- Front cover for the bridge of a dispensing robot. It hides rails and belt and is the face that the user sees.
- Datum: centre of the bridge's front plane.
- Seats: the 10 mm wide front edges of two end plates, centred 245 mm left and right. Nothing else can hold the cover.
- Behind: a carriage plate runs 3 mm back.
- In front: the vertical unit passes 3 mm ahead of the plane, up to 198 mm either side.
- Arms: two, 8 mm thick, cross the plane 52 mm above and below centre and sweep along it.
- Bridge edges: 57.5 mm above and below centre. A 12 mm test finger must not get in between.
- Load: handling only. 300 a year.

Arms above and below, a carriage behind and a moving unit in front leave only a thin flat strip. It is 93 mm high, which clears the arms by 1.5 mm and leaves 11 mm slots, too narrow for the finger. It is 499 mm long.

The sheet is 2 mm thick, so the passing unit clears it by 1 mm. Button heads would be struck there, so all four M3 screws sit at the ends, 245 mm out, beyond the unit's reach.

The price is a soft middle. If the ends only rest, 5 N at the centre bends it 5 × 490³ / (48 × 70,000 × 62) = 2.8 mm, almost to the carriage. It is a cover, not a handhold.

Bright 5052 sheet is cut by laser, its edges are brushed, and its face is polished.

The model, in build123d:

```python
"""Beam cover, drawn lying on its back: x runs right, y up the bridge and z out to the front. The origin is the middle of its back, on the bridge's front plane."""

from typing import NamedTuple
from build123d import *

RIGHT = (1, 0, 0)
FRONT = (0, -1, 0)
UP = (0, 0, 1)
SIDES = (-1, 1)
HERE = Location()
BASE_W = 500
COLUMN_D = 105
COLUMN_Y = 187.5
BEAM_Z = 469.5
END_PLATE_T = 10
BEAM_L = BASE_W - 2 * END_PLATE_T
BEAM_COVER_H, BEAM_COVER_T, BEAM_COVER_SCREW_V = 93, 2, 28


def aim(point, way, x=None):
    """A place at point whose z axis looks along way."""
    return Plane(point, x_dir=x, z_dir=way).location


CLEARANCE = {3: 3.4, 4: 4.5, 5: 5.5, 6: 6.6}
COUNTERBORE = {3: 6.2, 4: 7.5, 5: 9.5}


class Bolts(NamedTuple):
    """Like screws: each place is the middle of the face under the head, and grip is the way from there to the thread."""
    head: str
    size: int
    length: int
    grip: float
    places: list

    def on(self, frame):
        return self._replace(places=[frame * p for p in self.places])


def bolts(head, size, length, grip, way, points):
    return Bolts(head, size, length, grip, [aim(p, way) for p in points])


def grid(width, depth, x=0, y=0):
    return [(x + a * width / 2, y + b * depth / 2) for a in SIDES for b in SIDES]


BEAM_COVER = aim((0, COLUMN_Y - COLUMN_D / 2, BEAM_Z), FRONT, RIGHT)
BEAM_COVER_SCREWS = bolts("Button", 3, 8, BEAM_COVER_T, UP, [(x, y, BEAM_COVER_T) for x, y in grid(BEAM_L + END_PLATE_T, 2 * BEAM_COVER_SCREW_V)]).on(BEAM_COVER)
CUT = Mode.SUBTRACT
FROM_TOP = (Align.CENTER, Align.CENTER, Align.MAX)


def outline(points):
    """A face from corners (x, y) or (x, y, radius)."""
    face = Face(Wire.make_polygon([p[:2] for p in points]))
    for x, y, radius in (p for p in points if len(p) == 3):
        face = face.fillet_2d(radius, [face.vertices().sort_by_distance((x, y, 0))[0]])
    return face


def rounded(width, depth, radius, x=0, y=0):
    return outline([(x + a * width / 2, y + b * depth / 2, radius) for a, b in ((-1, -1), (1, -1), (1, 1), (-1, 1))])


def prism(face, plane, start, end, mode=Mode.ADD):
    """Extrudes a face that is drawn on plane, from start to end along the plane's normal."""
    extrude(plane.offset(start) * face, end - start, dir=plane.z_dir, mode=mode)


def bore(places, d, depth, piece=HERE, above=0.0):
    """Holes that go down from places; piece is where the part itself stands among them."""
    with Locations(*[piece.inverse() * p * Pos(0, 0, above) for p in places]):
        Cylinder(d / 2, depth + above, align=FROM_TOP, mode=CUT)


def countersink(places, d, hole, piece=HERE):
    with Locations(*[piece.inverse() * p for p in places]):
        Cone(hole / 2, d / 2, (d - hole) / 2, align=FROM_TOP, mode=CUT)


def through(screws, piece=HERE, sunk=0.0):
    """Clearance holes; sunk is the depth of their counterbores."""
    bore(screws.places, CLEARANCE[screws.size], screws.grip + 2, piece)
    if screws.head == "Countersunk":
        countersink([p * Pos(0, 0, sunk) for p in screws.places], 2.24 * screws.size + 2 * sunk, CLEARANCE[screws.size], piece)
    elif sunk:
        bore(screws.places, COUNTERBORE[screws.size], 0, piece, sunk)


with BuildPart() as cover:
    prism(rounded(BASE_W - 1, BEAM_COVER_H, 1), Plane.XY, 0, BEAM_COVER_T)
    through(BEAM_COVER_SCREWS, BEAM_COVER)

result = cover.part
```
